Design the visible front of a keyboard drawer in a sheet-steel control cabinet 540 mm wide. It closes a band 126 mm high between the middles of two gaps; the doors above and below each keep 3 mm from it. It stands 20 mm proud of the cabinet, like the doors, and must not rub on the cabinet when shut. Behind it a tray is welded on, 461.6 mm wide and 40 mm high, centred 0.5 mm above the middle of the band. A bow handle with two M4 threads 96 mm apart is screwed on from behind and must stay replaceable. The pull of a hand is the only load. The workshop is dusty, and 120 are made a year.

A flat sheet this wide would flex when pulled, and its raw edge would show. So the front is a shallow pan of 1.52 mm DC01, laser-cut, with all four edges bent back. It is welded to the tray and powder-coated.

It measures 540 x 123 mm, which leaves 3 mm to each door. The edges are 19 mm deep inside a 20 mm space, so 1 mm stays free and the paint doesn't rub. The corners are left open, and no bend runs into another.

The handle's two 4.5 mm holes are 96 mm apart and 30.5 mm below the middle. At that height the screw heads lie under the tray's floor, where a screwdriver reaches them; 10 mm higher, the welded tray would be in their way.

The part in OpenSCAD (millimetres):

```openscad
// Drawer front.

$fn = 96;

SHEET = 1.52;
CLEAR_M4 = 4.5;
CAB_W = 540;
CAB_TOP = 1605;
DOOR_T = 20;
DOOR_GAP = 3;
DOOR_OFF = 1;
DOOR_LINES = [74.5, 795.5, 1038.5, 1164.5, CAB_TOP + DOOR_GAP / 2];  // lower door, PC door, drawer, screen door
PULL_Z = 1071;
PULL_PITCH = 96;
eps = 0.01;

function row(count, pitch) = [for (k = [0 : count - 1]) (k - (count - 1) / 2) * pitch];

// The lower and upper edge of a front of the cabinet.
function bay(k) = [DOOR_LINES[k] + DOOR_GAP / 2, DOOR_LINES[k + 1] - DOOR_GAP / 2];

// Points x, z of the cabinet as points of that front, which lies face down.
function on_front(k, points) = [for (p = points) [p[0], (bay(k)[0] + bay(k)[1]) / 2 - p[1]]];

module holes(points, d, depth) {
    for (p = points)
        translate([p[0], p[1], -eps])
            cylinder(d = d, h = depth + 2 * eps);
}

// A rectangle from low to high with its two bottom corners rounded.
module round_bottom(w, low, high, r) {
    hull() {
        for (x = [-1, 1])
            translate([x * (w / 2 - r), low + r])
                circle(r);
        translate([-w / 2, low + r])
            square([w, high - low - r]);
    }
}

// The section of a sheet with two edges bent up; the inner bend radius equals t.
module folded(w, deep, t) {
    difference() {
        round_bottom(w, 0, deep, 2 * t);
        round_bottom(w - 2 * t, t, deep + eps, t);
    }
}

// A sheet with four edges bent up; its outside lies on z = 0.
module pan(w, h, deep, t = SHEET) {
    rotate([90, 0, 0])
        linear_extrude(h - 4 * t - 0.6, center = true)
            folded(w, deep, t);
    rotate([90, 0, 90])
        linear_extrude(w - 4 * t - 0.6, center = true)
            folded(h, deep, t);
}

difference() {
    pan(CAB_W, bay(2)[1] - bay(2)[0], DOOR_T - DOOR_OFF);
    holes(on_front(2, [for (x = row(2, PULL_PITCH)) [x, PULL_Z]]), CLEAR_M4, SHEET);
}
```
